- Job: set the backlash of a lapped hypoid gear pair by moving its ring gear along its axis.
- It lies between the ring gear's mounting face, 96 mm across, and a seat on its shaft. One shaft is 85 mm across there, less a 1.5 mm chamfer; the other has a flange of 84 mm, cut to 46 mm across flats.
- The ring gear is centred on a pilot of 43.96 mm, which passes through this part.
- Six M8 screws clamp the joint on a 70 mm circle, at -25, 0, 25, 155, 180 and 205°.
- The nominal gap is 0.5 mm. Fitters adjust it in steps of 0.05 mm.
- The joint passes up to 500 N m, in grease.
- 40 fitted a year.

Whatever sits in this joint is clamped by six M8 screws and must not creep, or the backlash drifts. That rules out plastic, so I use stainless shim stock. It comes in graded thicknesses, and the fitter picks the one that suits the pair. The drawn thickness is 0.5 mm.

The outside is 84 mm, like the flange. The bore is 44.5 mm, which clears the pilot by about a quarter of a millimetre a side, so the pilot alone centres the gear.

Six 9 mm holes clear the screws and leave 2.5 mm of rim. On the flange with flats the shim overhangs, but every hole still lies over metal: the outer ones reach 19 mm from the middle, and the flat is at 23 mm.

Laser cutting needs no tool for each thickness.

The part in CadQuery (millimetres):

```python
"""Ring shim."""

import math
import cadquery as cq


def sind(angle):
    return math.sin(math.radians(angle))


def cosd(angle):
    return math.cos(math.radians(angle))


def polar(d, angles):
    return [(d / 2 * cosd(a), d / 2 * sind(a)) for a in angles]


CLEARANCE = {3: 3.4, 4: 4.5, 5: 5.5, 6: 6.6, 8: 9, 10: 11, 12: 13.5, 16: 17.5}
SHIM = 0.5
RING_PILOT = 44
RING_HOLES = polar(70, (-25, 0, 25, 155, 180, 205))
CROSS_FLANGE = 84

pilot = RING_PILOT
outside = CROSS_FLANGE
screw = 8
holes = RING_HOLES

shim = (
    cq.Workplane("XY")
    .circle(outside / 2)
    .circle((pilot + 0.5) / 2)
    .extrude(SHIM)
    .cut(cq.Workplane("XY").pushPoints(holes).circle(CLEARANCE[screw] / 2).extrude(SHIM))
)

result = shim
```
